- Need: keep brake fluid behind the moving piston of a clutch slave cylinder, 50,000 a year.
- Datum: the piston shoulder that backs the seal; pressure comes from the other side.
- Groove: 14 mm diameter, 5.5 mm long from the datum.
- Bore: 20.64 mm, honed. The backing shoulder is 20.57 mm across.
- Fitting: the seal must stretch over a chamfered 19.5 mm land.
- Pressure: from zero to 3 MPa in work, 10 MPa at proof.
- Drag: a spring of only 10 to 19 N moves the piston when there is no pressure, so aim for 5 N or less.
- Life: 300,000 strokes in DOT 3 or DOT 4, at -40 to +120 °C.

Low drag at zero pressure and a tight seal at 10 MPa call for lips that the fluid itself spreads. I use a U-shaped ring in EPDM, which suits glycol brake fluid and stretches enough for fitting: the inner lip goes from 13.1 to 19.5 mm, or 49%.

The outer lip is 21.5 mm across when free, 0.43 mm a side over the bore. The inner lip grips the piston by 0.45 mm a side. Both are about 1 mm thick at the end, with the open groove between them facing the pressure.

The solid heel is 2.4 mm long and 20.2 mm across when free. Stretched onto the piston, it still clears the bore by about 0.05 mm a side, so it adds little drag without pressure. The whole ring is 5 mm long, which leaves 0.5 mm in the groove.

It is compression moulded with the parting at the heel. Flash then stays away from the sealing edges. Drag remains to be tested.

The model, in CadQuery:

```python
"""Piston seal. Drawn free: its bore and both lips stand into what they seal on. The heel is at z = 0."""

import cadquery as cq

GLAND_D = 14
SEAL_L, SEAL_HEEL, SEAL_HEEL_D, SEAL_EDGE, SEAL_LIP, SEAL_LIP_D = 5, 2.4, 20.2, 0.3, 1, 21.5
HEEL_GRIP, LIP_GRIP = 0.2, 0.45  # a side, on the piston

inner, heel, inner_lip, outer_lip = GLAND_D / 2 - HEEL_GRIP, SEAL_HEEL_D / 2, GLAND_D / 2 - LIP_GRIP, SEAL_LIP_D / 2
middle, edge = (inner + heel) / 2, SEAL_EDGE

outline = (
    cq.Sketch()
    .polygon([(inner, 0), (heel, 0), (heel, -SEAL_HEEL),
              (outer_lip, edge - SEAL_L), (outer_lip - edge, -SEAL_L), (outer_lip - SEAL_LIP, -SEAL_L),
              (middle + 0.4, -SEAL_HEEL), (middle - 0.4, -SEAL_HEEL),
              (inner_lip + SEAL_LIP, -SEAL_L), (inner_lip + edge, -SEAL_L), (inner_lip, edge - SEAL_L),
              (inner, -SEAL_HEEL), (inner, 0)])
    .vertices(">Y")
    .fillet(edge)
    .reset()
    .vertices(cq.selectors.BoxSelector((middle - 0.5, -SEAL_HEEL - 0.1, -1), (middle + 0.5, -SEAL_HEEL + 0.1, 1)))
    .fillet(0.4)
    .reset()
)

seal = cq.Workplane("XZ").placeSketch(outline).revolve(360, (0, 0, 0), (0, 1, 0))

result = seal
```
